Datum: middle of the quadcopter's motors, top of its 1.5 thick truss; x left, y aft, z up, in mm.

- Holds the camera of a small racing quadcopter at the nose, with its tilt set by hand.
- Camera: 14 wide, 13.6 high, its back 3 behind the pivot, M2 threads in both sides. Pivot axis at y -39.6, z 0. Tilt must end at 35 degrees up; another part ends it downward.
- M1.6 screws pass down at (±9.8, -30.6) with 63 N each.
- Guards rest there on level seats at z 3.9, and have 3.1 sockets, 0.7 deep. Round the seats their underside is at z 4.6 over the screws and falls 25 degrees outward. It ends inward at x ±6.4; between the guards the room upward is free.
- Truss holes of 1.6 at (±3.8, -26.4) are free for location.
- The battery's nose, at y -25.2 and z 0.5 to 12.5, must be stopped; in a crash it pushes with 13 N.
- 6,000 needed a year.

Three jobs meet here: clamping the camera, carrying the guards and stopping the battery. Polycarbonate is stiff enough for the screws and tough enough for a nose hit. It is injection moulded, parted at the pivot, with two side pins for the pivot holes.

Two cheeks 1.3 mm thick stand about 14.1 mm apart at the pivot, so the M2 screws only close a small gap before they grip. Their holes are 2.2 mm. A brow ties the cheeks together behind the camera, and shoulders behind the cheeks meet the housing at 35 degrees.

Posts at the two body screws give level seats at 3.9 mm, each with a 3 mm spigot for the guard. The cheeks' tops are 5.2 mm high, which leaves 0.14 mm under the guards, whose underside is at 5.34 mm over the cheeks' outer edges; tops at 5.4 mm would run 0.06 mm into the guards. Two 1.4 mm pegs locate the mount in the truss.

Two ribs 1.6 mm wide and 4.5 mm high end 0.15 mm in front of the battery. They are narrow, so what 13 N does to the pack's wrap is to be tested.

CAD program (build123d, mm):

```python
"""Camera mount."""

import functools
import math
from build123d import *

FRONT_SCREW, REAR_SCREW = (9.8, -30.6), (13.3, 35.8)
SCREW_HOLE = 1.7
PEG_HOLE = 1.6
MOUNT_PEG = (3.8, -26.4)
PEG_L = 1.3
DROOP, WING_AT, GUARD_T = 25, (19, 3), 2.4
GUARD_EDGE = [(7.4, -28.6, 1), (7.4, -36.4, 3), (18.6, -51.2, 1.5), (38.7, -48.4, 4), (54, -38, 1), (48.2, 0, 20),
              (53.7, 39, 1), (37.8, 50.3, 4), (18.8, 51.2, 5), (10.7, 41.8, 4), (10.7, -26.6, 1)]
GUARD_ROUND = 0.4
POST_TOPS = {FRONT_SCREW: 3.9, REAR_SCREW: 2.3}  # level seats of the guards
SOLE_D, SPIGOT_D, SPIGOT_H = 5.2, 3, 0.7  # a sole under the guard, with a socket for the post's spigot
PACK_FRONT = -25.2
END_PLAY = 0.15
POST_R = 3.1
DRAFT = 1.5
CAMERA_W = 14
PIVOT_Y = -39.6
TILT_RANGE = (10, 35)
CAMERA_H = 13.6
CAMERA_BACK = 3
CHEEK_T, EAR_R, PIVOT_HOLE = 1.3, 3.2, 2.2
BROW_FRONT, BROW_BACK, BROW_TOP, BROW_T, BROW_ROUND = -33.3, -27.8, 7.3, 1.3, 1.9
BUFFER_W, BUFFER_H = 1.6, 4.5  # two ribs behind the brow stop the pack
COS, SIN, TAN = (f(math.radians(DROOP)) for f in (math.cos, math.sin, math.tan))
SLOPE = math.tan(math.radians(DRAFT))
ON_FLOOR = (Align.CENTER, Align.CENTER, Align.MIN)


def both(point):
    return [point, (-point[0], *point[1:])]


def wing_z(x):
    """Height of a guard's upper face."""
    return WING_AT[1] - (abs(x) - WING_AT[0]) * TAN


def under_wing(x):
    return wing_z(x) - GUARD_T / COS


def camera_heel(tilt, side):
    """The y of the camera housing's upper (1) or lower (-1) rear edge at a tilt."""
    return PIVOT_Y + CAMERA_BACK * math.cos(math.radians(tilt)) + side * CAMERA_H / 2 * math.sin(math.radians(tilt))


def rounded(corners):
    """A polygon of (x, y, radius)."""
    with BuildSketch() as outline:
        Polygon(*[c[:2] for c in corners], align=None)
        for x, y, r in corners:
            if r:
                fillet(outline.vertices().sort_by_distance((x, y, 0))[0], r)
    face = outline.sketch.face()
    return face if face.normal_at().Z > 0 else -face


def mirrored(half):
    """A section that is symmetric about its upright axis, from the corners of one half."""
    return half + [(-x, *rest) for x, *rest in reversed(half)]


def along_y(corners, y0, y1):
    """The prism of a section (x, z, radius) from y0 to y1."""
    return Solid.extrude(Plane.XZ.offset(-y1) * rounded(corners), (0, y0 - y1, 0))


def along_x(corners, x0, x1):
    """The prism of a section (y, z, radius) from x0 to x1."""
    return Solid.extrude(Plane.YZ.offset(x0) * rounded(corners), (x1 - x0, 0, 0))


def turned(profile):
    """A ring or shaft about z from its (r, z) corners."""
    with BuildPart() as part:
        with BuildSketch(Plane.XZ):
            Polygon(*profile, align=None)
        revolve(axis=Axis.Z)
    return part.part


def peg(at, hole):
    """A pilot that hangs from the truss's upper face into a hole of it, with 0.2 of play and a lead-in."""
    r = hole / 2 - 0.1
    return Pos(*at) * turned([(0, 0), (r, 0), (r - SLOPE, 0.3 - PEG_L), (r - 0.3, -PEG_L), (0, -PEG_L)])


def below_guards(y0, y1):
    """The room under both guards."""
    return along_y(mirrored([(18, 0, 0), (18, under_wing(18), 0), (5, under_wing(5), 0)]), y0, y1)


def posts(screw):
    with BuildPart() as pair:
        with Locations(*both(screw)):
            Cone(POST_R, POST_R - 8 * SLOPE, 8, align=ON_FLOOR)
        add(below_guards(screw[1] - 5, screw[1] + 5), mode=Mode.INTERSECT)
    return pair.part


def sole_rooms(screw):
    """Level seats on a pair of posts, for the guards' soles."""
    with BuildPart() as room:
        with BuildSketch(Plane.XY.offset(POST_TOPS[screw])) as plan:
            with Locations((screw[0] - SOLE_D / 2 / COS - 0.1, screw[1])):
                Rectangle(3 * POST_R, 2 * POST_R, align=(Align.MIN, Align.CENTER))
            chamfer(plan.vertices().group_by(Axis.X)[0].sort_by(Axis.Y)[0], 1.6)
        extrude(amount=3, taper=-DRAFT)
    return [room.part, room.part.mirror(Plane.YZ)]


@functools.cache
def mount_skin():
    """The camera mount before the camera's room is taken out."""
    side, edge = CAMERA_W / 2 + CHEEK_T, GUARD_EDGE[0][0] - GUARD_T * SIN - 0.1
    with BuildPart() as skin:
        add(posts(FRONT_SCREW))
        brow = [(side + 0.2, 0, 0), (side, under_wing(side), 0), (edge, under_wing(edge), 0), (edge - 0.1, BROW_TOP, 0.3)]
        lean = SLOPE * BROW_TOP
        crown = [(BROW_FRONT - lean, 0, 0), (BROW_BACK + lean, 0, 0), (BROW_BACK, BROW_TOP, BROW_ROUND), (BROW_FRONT, BROW_TOP, GUARD_ROUND)]
        add(along_y(mirrored(brow), -40, -20) & along_x(crown, -15, 15))
        with BuildPart():
            with BuildSketch(Plane.YZ):
                with BuildLine():
                    ear = CenterArc((PIVOT_Y, 0), EAR_R, 120, 190)
                    Polyline(ear @ 1, (PIVOT_Y + 5, 0), (FRONT_SCREW[1], 0), (FRONT_SCREW[1], 5.2), (PIVOT_Y + 3, 5.2), ear @ 0)  # the tops stay clear of the guards
                make_face()
            extrude(amount=side + 1, both=True)
            add(along_y(mirrored([(side, -6, 0), (side + 0.1, 0, 0), (side, 6, 0)]), -50, -20), mode=Mode.INTERSECT)
        add(sole_rooms(FRONT_SCREW), mode=Mode.SUBTRACT)
        with Locations(*both((*FRONT_SCREW, POST_TOPS[FRONT_SCREW]))):
            Cone(SPIGOT_D / 2, SPIGOT_D / 2 - 0.1, SPIGOT_H, align=ON_FLOOR)
        with BuildSketch():
            with Locations(*both((MOUNT_PEG[0], PACK_FRONT - END_PLAY))):
                Rectangle(BUFFER_W, PACK_FRONT - BROW_BACK + 0.5, align=(Align.CENTER, Align.MAX))
        extrude(amount=BUFFER_H, taper=DRAFT / 2)
        add([peg(at, PEG_HOLE) for at in both(MOUNT_PEG)])
    return skin.part


def camera_room():
    half, roof = CAMERA_W / 2, BROW_TOP - BROW_T
    with BuildPart() as room:
        add(along_y(mirrored([(half + 0.1, -5, 0), (half, roof, 0)]), -50, BROW_BACK))
        add(along_x([(-50, -6, 0), (BROW_BACK - 0.9, -6, 0), (BROW_BACK - BROW_T, 8, 0), (-50, 8, 0)], -9, 9), mode=Mode.INTERSECT)
        fillet(room.edges().filter_by(lambda e: e.center().Z > 0 and e.center().Y > -49), 0.6)
        heel = camera_heel(TILT_RANGE[1], 1)  # two shoulders end the tilt upward
        for side in (1, -1):
            add(along_y([(side * (half - 0.9), -6, 0), (side * 9, -6, 0), (side * 9, 8, 0), (side * (half - 1.2), 8, 0)], heel - 1, 0)
                & along_x([(heel + 0.2, -6, 0), (0, -6, 0), (0, 8, 0), (heel - 0.1, 8, 0)], -9, 9), mode=Mode.SUBTRACT)
    return room.part


with BuildPart() as mount:
    add(mount_skin())
    add(camera_room(), mode=Mode.SUBTRACT)
    with Locations(*both(FRONT_SCREW)):
        Cone(SCREW_HOLE / 2 + 0.1, SCREW_HOLE / 2, POST_TOPS[FRONT_SCREW] + SPIGOT_H, align=ON_FLOOR, mode=Mode.SUBTRACT)
    with Locations((0, PIVOT_Y, 0)):
        Cylinder(PIVOT_HOLE / 2, 30, rotation=(0, 90, 0), mode=Mode.SUBTRACT)

result = mount.part
```
